- Lets a technician turn a track's front axle from outside to tension the belt, and then helps to lock it.
- The axle is an eccentric. It ends 0.5 mm below the outer face of a side plate, in an 11 mm bore.
- Datum: the M6 screw in the axle's end; the plate's outer face is z 0.
- The bore's centre lies 1.5 mm from the screw. On the same side, 5 mm from the screw, a 2 mm pin stands out of the axle to z 1.5.
- The screw has a 10.5 mm button head and must clamp this part onto the plate.
- The belt's pull turns the axle with about 0.5 N m.
- An ordinary open-ended spanner must fit.
- Wet, dusty and often hosed.
- Yearly need: 800.

A flat washer can do all of this: the spanner turns it, it takes the pin along, and the screw clamps it. I cut it by laser from 2 mm 304 stainless, which needs no coating that a spanner would chip. Tumbling removes the burr.

It must span the bore, whose edge is 7 mm from the screw on the pin's side. The round outline has a 9 mm radius there, so 2 mm bear on the plate. The two flats, 16 mm apart, lie on either side of the line from screw to pin, where the bore's edge is closer.

The pin fits a slot, 2.2 mm wide, that opens into the 6.4 mm screw hole. One cut makes both, and the slot allows for some error in the pin's distance. At 0.5 N m the pin pushes with 100 N on 2 × 1.5 mm, or 33 MPa. The pin ends 0.5 mm below the washer's top, so the screw head can't land on it.

The part in build123d (millimetres):

```python
"""Belt adjuster. Slacken the axle screw, turn this by a spanner until the belt is taut, and tighten: the screw clamps it and the axle to the side plate."""

from build123d import *

ADJUSTER_D, ADJUSTER_BORE, ADJUSTER_T, ADJUSTER_AF = 18, 6.4, 2, 16
DOG_AT = 5
DOG_D = 2
DOG_PLAY = 0.2

notch = DOG_D + DOG_PLAY
with BuildPart() as adjuster:
    with BuildSketch():
        Circle(ADJUSTER_D / 2)
        Rectangle(ADJUSTER_AF, 2 * ADJUSTER_D, rotation=90, mode=Mode.INTERSECT)
        Circle(ADJUSTER_BORE / 2, mode=Mode.SUBTRACT)
        with Locations((-DOG_AT / 2, 0)):
            SlotCenterToCenter(DOG_AT, notch, mode=Mode.SUBTRACT)
    extrude(amount=ADJUSTER_T)

result = adjuster.part
```
